A vertical mast serves as the hinge pin of a light door on a mobile robot and carries a wireless tracker on its top. Heights are from its lower end: a clamping foot of 28.2 mm bore holds the first 30 mm, with an M5 bolt across at 20 mm; straps steady it at 330 and 660 mm; a slit plastic hinge bush of 28 mm bore, drawn in by a bolted band, turns on it from 773 to 809 mm, resting on a collar of 28.3 mm bore that set screws hold. The door loads it there with a bending moment of 7.5 N m and 1.8 N m of friction torque; the tracker, on a cap 4 mm thick held by a 2.9 mm screw 14 mm below the mast's end, must sit at least 50 mm above the door's highest point at 921 mm, and five masts a year are needed.

Foot and bush both call for 28 mm outside. Extruded 6063-T6 tube comes straight and round enough to run in the bush as it is, and grey anodising gives the plastic a hard surface to slide on.

With a 1.5 mm wall the section modulus is 785 mm³, so 7.5 N m gives 9.5 MPa. Stiffness matters more. At the hinge the tube tilts by about 0.002 rad, which lowers a knob 730 mm out by less than 2 mm. The mast weighs 0.33 kg.

At 985 mm long, with the cap on, the tracker's base is 68 mm above the top of the door.

There are two sets of holes. A 5.5 mm hole right through at 20 mm takes the foot's bolt, so the door's friction cannot turn the mast. A 3.4 mm hole in one wall, 14 mm from the top, takes the cap's screw.

CAD program (CadQuery, mm):

```python
"""Mast."""

import cadquery as cq

M3_CLEAR = 3.4
M5_CLEAR = 5.5
MAST_D, MAST_WALL, MAST_L = 28, 1.5, 985
FOOT_FLOOR = 4
FOOT_PIN_Z = 24
CAP_SCREW_Z = 14

mast = (
    cq.Workplane("XY")
    .circle(MAST_D / 2)
    .circle(MAST_D / 2 - MAST_WALL)
    .extrude(MAST_L)
)

# foot pin, through both walls
foot_pin = (
    cq.Workplane("XZ", origin=(0, 0, FOOT_PIN_Z - FOOT_FLOOR))
    .circle(M5_CLEAR / 2)
    .extrude(MAST_D / 2, both=True)
)

# cap screw, through the +Y wall only
cap_screw = (
    cq.Workplane("XZ", origin=(0, 0, MAST_L - CAP_SCREW_Z))
    .circle(M3_CLEAR / 2)
    .extrude(-MAST_D / 2)
)

result = mast.cut(foot_pin).cut(cap_screw)
```
